A 30 mm square column rises through the base of a serving robot and has to be steadied 110 mm above its foot. The deck that does this rests on four M6 posts, which stand, from the column's axis with y to the rear, at (±85, -85) and (±85, 40). Two angle brackets bolted to the column lie under it, with M5 threads at (±42, ±9). When a guest pushes the robot's shoulder, the column presses sideways with up to 600 N. Cables climb from 65 mm behind the axis, and the body's skin leaves a radius of 150 mm. The deck goes on over the column's top. Yearly need: 200.

The load lies in the deck's own plane, where even thin sheet is stiff, so a flat plate without folds is enough. I cut it by laser from 3 mm 5052 aluminium. Spread over the four bracket screws, 600 N is 150 N each, or 150 / (5 × 3) = 10 MPa on the hole's edge.

A 31 mm square opening lets the deck slide down over the column with 0.5 mm on each side. It doesn't locate the column; the brackets do, through 5.5 mm holes. The posts have 6.6 mm holes.

The outline is a circle of 140 mm radius, 10 mm inside the room allowed. The front posts' centres lie 120 mm out, which leaves 20 mm of plate beyond them. Behind, it is cut straight at 58 mm, so the cables pass with 7 mm to spare, and the corners are rounded to 15 mm.

The model, in CadQuery:

```python
"""Top deck."""

import math

import cadquery as cq

DECK_T = 3
CLEAR = {3: 3.4, 4: 4.5, 5: 5.5, 6: 6.6, 8: 9}  # clearance holes
UPPER_R, UPPER_BACK = 140, 58
UPPER_PILLARS = [(x, y) for x in (85, -85) for y in (-85, 40)]
ANGLE_TAP = 27
ANGLE_PITCH = 18
COLUMN = 30

back_x = math.sqrt(UPPER_R**2 - UPPER_BACK**2)

column_opening = (
    cq.Workplane("XY")
    .rect(COLUMN + 1, COLUMN + 1)
    .extrude(DECK_T)
    .edges("|Z")
    .fillet(2)
)

deck = (
    cq.Workplane("XY")
    .moveTo(-back_x, UPPER_BACK)
    .threePointArc((0, -UPPER_R), (back_x, UPPER_BACK))
    .close()
    .extrude(DECK_T)
    .edges("|Z")
    .fillet(15)
    .cut(column_opening)
)

deck = (
    deck.faces(">Z")
    .workplane(origin=(0, 0, 0))
    .pushPoints(UPPER_PILLARS)
    .hole(CLEAR[6])
    .faces(">Z")
    .workplane(origin=(0, 0, 0))
    .rarray(COLUMN + 2 * ANGLE_TAP, ANGLE_PITCH, 2, 2)
    .hole(CLEAR[5])
)

result = deck
```
